Two plain bearings guide the rod that moves the displacers of a cryogenic cold head. They run in dry helium, where oil would freeze in the cold end.

- Rod: hardened and ground steel, 11.96 mm across. It slides 25 mm each way, twice a second, for a year between services.
- Side force: 113 N at the pair; either bearing may have to take it all.
- Seat: 22 mm bore in an aluminium guide, 10 mm long between a shoulder and a circlip.
- The lower one also closes the room of the rod seal, which is 18 mm across.
- Both are changed at service with hand tools.
- 5 to 40 °C.
- Each machine has two alike, which makes 600 a year.

A metal bush would need oil, so I turn this one from PEEK filled with carbon and PTFE, which runs dry on hardened steel.

If one bushing takes the whole side force, it is pressed with 113 / (12 × 10) = 0.94 MPa. The rod's mean speed is 4 × 25 mm/s = 0.1 m/s. Both are modest for this plastic.

Wear is another matter, and the year between services is not yet shown. In a year the rod slides 0.1 m/s × 31.5 million s = 3150 km. A good grade of this plastic loses about 0.1 mm in 1000 km at 1 MPa, so the full force, if it never let up, would wear the bore by 0.94 × 3.15 × 0.1 = 0.3 mm. After about 0.2 mm the rod touches the guide's own 12.5 mm hole between the two bushings. The force presses on the same side of the bore up and down, but it fades toward both ends of the stroke and is mostly shared, so the true wear should be less. Before a year is promised, a pair must run 1000 hours in dry helium and have its bores measured; the service interval follows from that.

The bore is 12.03 mm and leaves 0.07 mm on the rod, so that it slides freely. The bushing is loose in its seat, so its bore widens when warm; at 5 °C it closes by no more than 0.01 mm. The outside is 21.96 mm, so it slips into the seat by hand. A press fit would close the bore and need a tool at service. The circlip keeps it in instead.

It fills the 10 mm seat, so it can hardly move along with the rod. In the lower seat its end face covers the 18 mm seal room and rests on the shoulder round it. The outer edges are chamfered 0.5 mm at both ends, so it goes in either way round.

CAD program (CadQuery, mm):

```python
"""Bushing."""

import cadquery as cq

EDGE = 0.5
ROD_D = 12
BUSH_D = 22
BUSH_L = 10

# pushed in by hand, and kept by a circlip
result = (
    cq.Workplane("XY")
    .circle((BUSH_D - 0.04) / 2)
    .extrude(BUSH_L)
    .faces("<Z or >Z")
    .edges()
    .chamfer(EDGE)
    .faces(">Z")
    .workplane(origin=(0, 0, BUSH_L))
    .hole(ROD_D + 0.03)
)
```
